A strong extension spring hooks onto a crank pin that makes a full turn in each operating cycle. The hook must not scrape on the pin. We want a small ring between them: the hook lies still on it while the pin turns inside.

The spring's wire is 10.5 mm thick and its hook 52 mm wide inside. It pulls with 645 to 3,230 N, always square to the pin. The hook should bear 13 mm from the pin's axis, as the spring's length is set from there.

A bought bronze bush, 16 × 20 × 16 mm, goes into the ring and runs on the pin. Between the pin's shoulder and its clip there are 16.2 mm. The life is 10,000 cycles, indoors, with little chance to grease. 600 a year.

The hook presses hard on a small area and shifts a little at every cycle, so the ring needs a hard surface over a tough core. I choose 42CrMo4, turned and parted in one chucking, then hardened.

Its width is 16 mm, equal to the bush, which leaves 0.2 mm to turn freely between shoulder and clip. At full pull the bush bears 3,230 / (16 × 16) = 12.6 MPa, and the pin then turns only slowly.

The groove has a radius of 5.5 mm against the wire's 5.25, so the wire beds along an arc and not on a line. Its root is 26 mm across, as asked. With a 20 mm bore that leaves 3 mm of steel under the wire, backed by the bush and the pin.

An outside diameter of 32 mm makes the groove 3 mm deep. That keeps the hook from wandering sideways, yet the ring still slips easily into the 52 mm hook. Hardening moves the bore, so it is ground afterwards for the bush's press fit.

CAD program (OpenSCAD, mm):

```openscad
// Hook sheave. The spring's hook lies still in its groove, while the crank pin turns in its bush at up to 12.6 MPa.

$fn = 96;

CRANK_GROOVE_D = 26;
SHEAVE_D = 32;
SHEAVE_BORE = 20;
SHEAVE_W = 16;
SHEAVE_COVE = 11;
edge = 0.5;

groove = SHEAVE_COVE / 2;

// The turned blank as (radius, z). Both ends are chamfered.
module blank(d, w, hole) {
    polygon([
        [hole / 2, 0],
        [d / 2 - edge, 0],
        [d / 2, edge],
        [d / 2, w - edge],
        [d / 2 - edge, w],
        [hole / 2, w]
    ]);
}

rotate_extrude()
    difference() {
        blank(SHEAVE_D, SHEAVE_W, SHEAVE_BORE);
        translate([CRANK_GROOVE_D / 2 + groove, SHEAVE_W / 2])
            circle(r = groove);
    }
```
